I need the joint between a drone's frame and the top of a landing leg, 800 a year. Datum is the frame block's underside, at the leg's axis.

The block is 46 mm wide and has four M4 threads, 13 mm inboard and outboard of the axis and 17 mm to each side. It ends 23 mm outboard; a plate's edge lies 23 mm inboard. The leg is an 18 mm tube that comes up square to the block, ends 5 mm below it, and has a 4.5 mm cross hole 27 mm below it, pointing inboard and outboard.

In the hardest landing the leg pushes up with 310 N and bends the joint with 70 N m. In flight the full tank and the batteries hang from the four legs, and each leg pulls down with about 60 N. The legs must come off for repair. Expect mud, spray and rinsing.

A hard landing both pushes and bends, so the leg needs a deep seat and a solid stop. The socket is turned from 6061-T6, then milled and anodised.

Its bore is 18.3 mm and takes in 29 mm of leg. The leg's end stands on a 5 mm floor, so the 310 N go straight into the block and not through the cross bolt. In flight that M4 bolt carries the leg and its share of the tank. Even three times the 60 N, 180 N over two sections of 7.7 mm², is only 12 MPa; but nothing else holds the leg up, so the nut must be a lock nut. Two small flats give the bolt's head and nut a seat.

The neck is 26 mm across. Even if it bore the whole moment beside the bolt's hole, 70 N m over 1,000 mm³ is 70 MPa. Above it a cone widens to 34 mm, which stiffens the flange and still leaves 0.9 mm beside the screw heads.

The flange is 5 mm thick and milled to 38 x 46 mm. It is as wide as the block and keeps 4 mm from the plate's edge.

The part in build123d (millimetres):

```python
"""Leg socket."""

from build123d import *

CLEAR = {3: 3.4, 4: 4.5, 5: 5.5, 6: 6.6}
LEAD_IN = 0.5
ROOT_SIZE = 46
ROOT_SCREW_Y = 17
SOCKET_SCREW_X = 13
LEG_D = 18
SOCKET_D, SOCKET_L, SOCKET_T, SOCKET_CONE, SOCKET_NECK, SOCKET_H, SOCKET_FLOOR, SOCKET_BOLT = 56, 38, 5, 34, 26, 34, 5, 27
UP = (Align.CENTER, Align.CENTER, Align.MIN)


def bore(d, at, way, depth):
    """A round hole in the piece being built, from a point along a direction."""
    with Locations(Plane(at, z_dir=way)):
        Cylinder(d / 2, depth, align=UP, mode=Mode.SUBTRACT)


def turned(outline):
    """A body of revolution about z from (radius, z) corners."""
    with BuildPart() as body:
        with BuildSketch(Plane.XZ):
            Polygon(*outline, align=None)
        revolve(axis=Axis.Z)
    return body.part


SOCKET_SCREWS = [(x, y) for x in (-SOCKET_SCREW_X, SOCKET_SCREW_X) for y in (-ROOT_SCREW_Y, ROOT_SCREW_Y)]
SOCKET_OUTLINE = [(SOCKET_D / 2, 0), (SOCKET_D / 2, -SOCKET_T), (SOCKET_CONE / 2, -SOCKET_T), (SOCKET_NECK / 2, -20), (SOCKET_NECK / 2, 1 - SOCKET_H), (SOCKET_NECK / 2 - 1, -SOCKET_H)]
SOCKET_SEAT, SOCKET_FLAT, SOCKET_SPOT = LEG_D + 0.3, 12, 10

with BuildPart() as socket:
    add(turned([(0, 0), *SOCKET_OUTLINE, (SOCKET_SEAT / 2 + LEAD_IN, -SOCKET_H), (SOCKET_SEAT / 2, LEAD_IN - SOCKET_H), (SOCKET_SEAT / 2, -SOCKET_FLOOR), (0, -SOCKET_FLOOR)]))
    Box(SOCKET_L, ROOT_SIZE, 2 * SOCKET_H, mode=Mode.INTERSECT)
    for x, y in SOCKET_SCREWS:
        bore(CLEAR[4], (x, y, 0), (0, 0, -1), SOCKET_T)
    for side in (-1, 1):
        bore(SOCKET_SPOT, (side * SOCKET_FLAT, 0, -SOCKET_BOLT), (side, 0, 0), 4)
    bore(CLEAR[4], (-SOCKET_NECK, 0, -SOCKET_BOLT), (1, 0, 0), 2 * SOCKET_NECK)

result = socket.part
```
